Where an animated dinosaur's tail joins its body, one closed ring of hide has to bend with every lash.

- Datum: the tail's swing axis, where it crosses the line of the spine. Sizes run along the spine and square to it.
- The front edge meets the fixed trunk in a flat plane, 70 mm ahead.
- The rear edge meets the tail's hide on a spheroid centred 10 mm below the datum, with a radius of 185 mm across and 260 mm upward.
- The outside continues the body's shape, about 140 mm to each side at the datum.
- Frame and drive inside need 110 mm to each side at the datum and 80 mm at the rear edge.
- The tail swings 15° each way every 2.4 s. Its drive has 40 N m to spare for the hide.
- It is exposed to rain and sun. 30 a year are needed.

At the side, 15° of swing lengthens the skin by 140 × sin 15° = 36 mm over about 200 mm, or 18 %. Soft foam can stretch and squash that much, so the ring needs no sliding joint.

Self-skinning foam comes out of the mould with a closed surface and the body's folds already in it. With a modulus of 30 kPa, bending the ring takes roughly 9 N m by estimate, well within the drive's 40. That is to be tested.

The wall is about 25 mm at the sides near the axis. The hollow is made of flats and narrows steadily toward the tail, from 130 mm to each side at the front to about 90 at the rear edge. It keeps clear of the frame, and its core draws out forward in one piece. Two outer mould halves form the rest.

The flat front and the rounded rear are both broad faces for glue. Silicone paint goes on after gluing.

The model, in build123d:

```python
"""Tail root skin. x runs back along the spine and z up, square to it; the datum, on the tail's swing axis, is at x = 1100, z = 0."""

import cmath
import math
from bisect import bisect
from functools import cache
from itertools import accumulate, pairwise
from build123d import *

SPINE_ORIGIN, SPINE_SLOPE = (780, 0, 1264), 25
NECK_U, NECK_W = 30, -36
TAIL_U = 1100
TIP_U = 1620
ROOM_FLATS = 20
TRUNK_HOOPS = [(108, 144, -298, 188), (330, 180, -334, 226), (432, 188, -342, 240), (700, 168, -318, 222), (810, 156, -276, 200), (1005, 122, -183, 161)]
TRUNK_ROOM = [(-290, 103, -86, 195), (-200, 110, -125, 168), (-120, 118, -195, 144), (-50, 132, -242, 142), *TRUNK_HOOPS,
              (1025, 130, -177, 152), (1070, 129, -164, 138), (1140, 105, -148, 125), (1300, 80, -130, 100)]
NECK_BALL = (NECK_U, NECK_W, 292, 292)
TAIL_BALL = (TAIL_U, -10, 185, 260)
NECK_SKIN_END = -120
FLANK_END = 1030
BAND_STEPS = 11
BAND = [step / BAND_STEPS for step in (0, 0.15, *range(1, BAND_STEPS), BAND_STEPS - 0.15)]  # the sections of one loft; close pairs lead it smoothly into the next
SKIN_TOLERANCE = 0.02  # the modelling tolerance of sculpted pieces
BODY_ROWS = [
    (490, 1668, 350, 1326, 116), (535, 1655, 400, 1318, 126), (580, 1630, 450, 1300, 133), (625, 1591, 490, 1262, 139),
    (666, 1553, 520, 1215, 146), (717, 1502, 550, 1150, 156), (768, 1453, 582, 1080, 172), (820, 1434, 622, 1010, 190),
    (880, 1428, 712, 920, 208), (950, 1421, 818, 842, 224), (1031, 1409, 913, 786, 234), (1138, 1383, 1050, 705, 236),
    (1247, 1357, 1200, 640, 232), (1357, 1318, 1310, 620, 224), (1470, 1255, 1400, 632, 210), (1570, 1180, 1480, 652, 190),
    (1703, 1064, 1592, 636, 162), (1815, 973, 1707, 620, 140), (1933, 893, 1825, 577, 122), (2054, 817, 1944, 538, 108),
    (2176, 740, 2080, 500, 97), (2300, 661, 2215, 456, 85), (2426, 587, 2350, 412, 73), (2554, 512, 2490, 364, 62),
    (2683, 441, 2630, 319, 52), (2814, 376, 2770, 277, 42), (2947, 303, 2915, 232, 31), (2998, 268, 2976, 212, 25),
    (3010, 244, 2998, 212, 15), (3009, 228, 3006, 221, 3)]
BODY_SWELLS = [
    (895, 1135, 190, 165, 0, 42),  # rib cage
    (790, 1300, 165, 115, 25, 56),  # shoulder
    (1520, 1000, 290, 190, -15, 42), (1310, 1170, 360, 170, -10, 30),  # hip
    (1680, 800, 190, 110, -15, 10), (492, 1490, 34, 80, -10, 9),  # root of the tail, jowl
    (496, 1512, 18, 44, 0, -10)]  # hollow of the ear
BODY_FOLDS = [
    (5, 7, 9, (552, 1660, 505, 1490, 470, 1290), (668, 1560, 600, 1420, 560, 1230)),  # neck
    (5, 5, 9, (705, 1520, 630, 1410, 575, 1260), (800, 1440, 705, 1370, 620, 1280)),
    (1, 14, 13, (735, 1150, 860, 1000, 1070, 1095)), (1, 10, 12, (700, 1100, 830, 958, 990, 985)),  # under the ribs
    (1, 8, 12, (655, 1085, 780, 935, 940, 870)), (2, 4, 10, (800, 1110, 885, 1040, 1010, 1095), (830, 1120, 895, 1075, 975, 1115)),
    (4, 3, 10, (740, 1385, 785, 1345, 800, 1280), (835, 1400, 890, 1350, 905, 1280)), (1, 6, 11, (650, 1310, 750, 1378, 865, 1388)),  # shoulder
    (9, 4, 10, (680, 1060, 645, 1020, 615, 985), (950, 880, 925, 820, 900, 765)),  # across the chest
    (4, 4, 10, (1225, 740, 1195, 680, 1165, 625), (1380, 790, 1335, 700, 1290, 605)),  # groin
    (1, 4, 12, (1600, 730, 2200, 500, 2940, 255)),  # edge of the tail's underside
    (7, 4, 10, (870, 1390, 850, 1230, 815, 1050), (1120, 1350, 1080, 1220, 990, 1060)),  # ribs
    (8, 4, 10, (1190, 1370, 1180, 1290, 1150, 1170), (1600, 1160, 1590, 1080, 1560, 990)),  # back
    (3, 6, 10, (1530, 1010, 1590, 1030, 1670, 1070), (1480, 840, 1570, 880, 1690, 960)),  # behind the thigh
    (6, 4, 10, (1440, 790, 1390, 700, 1330, 625), (1750, 980, 1720, 800, 1640, 640)),
    (27, 3, 10, (1850, 960, 1815, 770, 1725, 600), (2965, 305, 2955, 255, 2928, 215))]  # tail
SPINE = Location(SPINE_ORIGIN, (0, SPINE_SLOPE, 0))


def fair(rows, pitch):
    """Rows in bands, on curves that pass through the given ones and never overshoot them."""
    steps = [math.hypot(max(math.dist(a[:2], b[:2]), math.dist(a[2:4], b[2:4])), b[4] - a[4]) for a, b in pairwise(rows)]
    rates = [[(v - u) / h for u, v in zip(a, b)] for (a, b), h in zip(pairwise(rows), steps)]
    slopes = [rates[0], *([2 * p * q / (p + q) if p * q > 0 else 0 for p, q in zip(a, b)] for a, b in pairwise(rates)), rates[-1]]
    run = [0, *accumulate(steps)]
    count, out = max(round(run[-1] / pitch / BAND_STEPS), 1), []
    for i in [*(band + share for band in range(count) for share in BAND), count]:
        k = min(bisect(run, run[-1] * i / count), len(steps)) - 1
        h = steps[k]
        t = (run[-1] * i / count - run[k]) / h
        out.append([(1 + 2 * t) * (1 - t) ** 2 * a + t * (1 - t) ** 2 * h * p + t * t * (3 - 2 * t) * b + t * t * (t - 1) * h * q
                    for a, b, p, q in zip(rows[k], rows[k + 1], slopes[k], slopes[k + 1])])
    return out


def relief(swells=(), folds=()):
    """How far the skin stands off its plain body at x, z. The folds of a family wander a little, as carved ones do."""
    grooves = []
    for count, depth, width, *curves in folds:
        for k in range(count):
            share = [(k + 0.22 * math.sin(2.4 * k + 1.9 * (i // 2))) / max(count - 1, 1) for i in range(6)]
            c = [a + (b - a) * s for a, b, s in zip(curves[0], curves[-1], share)]
            start, middle, end = complex(*c[:2]), complex(*c[2:4]), complex(*c[4:])
            line = [start * (1 - t) * (1 - 2 * t) + middle * 4 * t * (1 - t) + end * t * (2 * t - 1) for t in (i / 12 for i in range(13))]
            xs, zs = [p.real for p in line], [p.imag for p in line]
            grooves.append((min(xs) - 3 * width, max(xs) + 3 * width, min(zs) - 3 * width, max(zs) + 3 * width, line, depth, width))

    def height(x, z):
        here, total = complex(x, z), 0
        for sx, sz, length, high, slope, rise in swells:
            off = (here - complex(sx, sz)) * cmath.rect(1, -math.radians(slope))
            total += rise * max(1 - (off.real / length) ** 2 - (off.imag / high) ** 2, 0) ** 2
        for x0, x1, z0, z1, line, depth, width in grooves:
            if x0 < x < x1 and z0 < z < z1:
                feet = [min(max(((here - a) / (b - a)).real, 0), 1) for a, b in pairwise(line)]
                away, along = min((abs(a + (b - a) * t - here), (i + t) / 12) for i, ((a, b), t) in enumerate(zip(pairwise(line), feet)))
                total -= depth * (1 - (2 * along - 1) ** 4) * math.exp(-(away / width) ** 2)
        return total
    return height


def closed_loft(rings):
    """Lofts, band by band, rings that are open at the belly, and so can't twist round a bend; then shuts that strip and both ends."""
    curves = [Edge.make_spline(ring, [(ring[1] - ring[-1]) / 2, (ring[0] - ring[-2]) / 2], parameters=list(range(len(ring))), scale=False) for ring in rings]
    faces = [Face(Wire([curves[k], Edge.make_line(rings[k][-1], rings[k][0])])) for k in (0, -1)]
    for first, last in pairwise(range(0, len(rings), len(BAND))):
        band = Shell.make_loft([Wire([curve]) for curve in curves[first:last + 1]]).face()
        rims = [min(band.edges(), key=lambda e: (e @ 0 + e @ 1 - rings[first][k] - rings[last][k]).length) for k in (0, -1)]
        faces += [band, Face.make_surface_from_curves(*(rim if rim.is_forward else rim.reversed() for rim in rims))]
    return Solid(Shell(faces))


def sculpt(rows, height=None, pitch=7, points=40, full=(2.2, 2.2), widest=0.5, span=(-math.inf, math.inf)):
    """A lofted body, alike on both sides of y = 0. full: 2 is an ellipse and 4 nearly square, toward back and belly;
    widest: where the widest line lies between them; span: the stretch of x that is wanted."""
    rows, sections, n = fair(rows, pitch), [], len(BAND)
    wanted = [k for k, row in enumerate(rows) if span[0] <= (row[0] + row[2]) / 2 <= span[1]]
    for x0, z0, x1, z1, half in rows[n * (wanted[0] // n):n * math.ceil(wanted[-1] / n) + 1]:
        depth = math.hypot(x1 - x0, z1 - z0)
        dx, dz, fine = (x1 - x0) / depth, (z1 - z0) / depth, []
        for k in range(601):
            cos, sin = math.cos(k * math.pi / 600), math.sin(k * math.pi / 600)
            power, reach = (full[0], widest) if cos > 0 else (full[1], 1 - widest)
            r = (abs(cos) ** power + abs(sin) ** power) ** (-1 / power)
            fine.append(complex(depth * (widest - reach * r * cos), half * r * sin))
        run, side = [0, *accumulate(abs(b - a) for a, b in pairwise(fine))], []
        for k in range(points):
            s = run[-1] * (k + 0.5) / points
            i = bisect(run, s) - 1
            way = (fine[i + 1] - fine[i]) / (run[i + 1] - run[i])
            p = fine[i] + way * (s - run[i])
            if height:
                p += 1j * way * height(x0 + dx * p.real, z0 + dz * p.real)
            side.append((x0 + dx * p.real, p.imag, z0 + dz * p.real))
        ring = side[::-1] + [(x, -y, z) for x, y, z in side]
        sections.append([Vector(p) for p in ring])
    return closed_loft(sections)


@cache
def body_form(start, end, points, under=0):
    height = relief(BODY_SWELLS, BODY_FOLDS)
    return sculpt(BODY_ROWS, lambda x, z: height(x, z) - under, 8.5, points, full=(2.1, 2.2), span=(start, end))


def zone(x=(-500, 3500), y=(-600, 600), z=(-600, 2000)):
    return Solid.make_box(x[1] - x[0], y[1] - y[0], z[1] - z[0], Plane((x[0], y[0], z[0])))


def ball(u, w, across, up, gap=0):
    """What the seam beside a joint lies on, about the spine's origin."""
    with BuildPart() as part:
        with BuildSketch(Plane.YZ.offset(u)), Locations((0, w)):
            Circle(across + gap) if across == up else Ellipse(across + gap, up + gap)
            Rectangle(2 * across, 3 * up, align=(Align.MIN, Align.CENTER), mode=Mode.INTERSECT)
        revolve(axis=Axis((u, 0, 0), (0, 0, 1)))
    return part.part


def room(rows, corner=None):
    """A hollow along x, of flats that lie on the hoops; arched at top and bottom unless it has a corner radius."""
    spokes = [cmath.rect(1 / math.cos(math.pi / ROOM_FLATS), (2 * k + 1) * math.pi / ROOM_FLATS) for k in range(ROOM_FLATS)]
    rings = []
    for x, half, bottom, top in rows:
        r = corner or half
        rings.append([(x, r * s.real + math.copysign(half - r, s.real), r * s.imag + (top - r if s.imag > 0 else bottom + r)) for s in spokes])
    flats = [[a[k - 1], a[k], b[k], b[k - 1]] for a, b in pairwise(rings) for k in range(ROOM_FLATS)]
    return Solid(Shell([Face(Wire.make_polygon(corners)) for corners in (rings[0][::-1], *flats, rings[-1])]))


@cache
def trunk_form():
    return body_form(540, 1990, 104) & SPINE * (zone(x=(NECK_SKIN_END, TAIL_U + 10)) + ball(*NECK_BALL) + ball(*TAIL_BALL))


def belly_form():
    return SPINE.inverse() * trunk_form()


def root_form():
    return belly_form() & zone(x=(FLANK_END, TIP_U))


form = root_form()
hollow = room(TRUNK_ROOM)
half = None

with BuildPart() as part:
    add(form)
    if half:
        add(half, mode=Mode.INTERSECT, clean=False)
    add(hollow, mode=Mode.SUBTRACT, clean=False)
for element in (*part.faces(), *part.edges(), *part.vertices()):
    element.wrapped.TShape().Tolerance(SKIN_TOLERANCE)

result = part.part
```
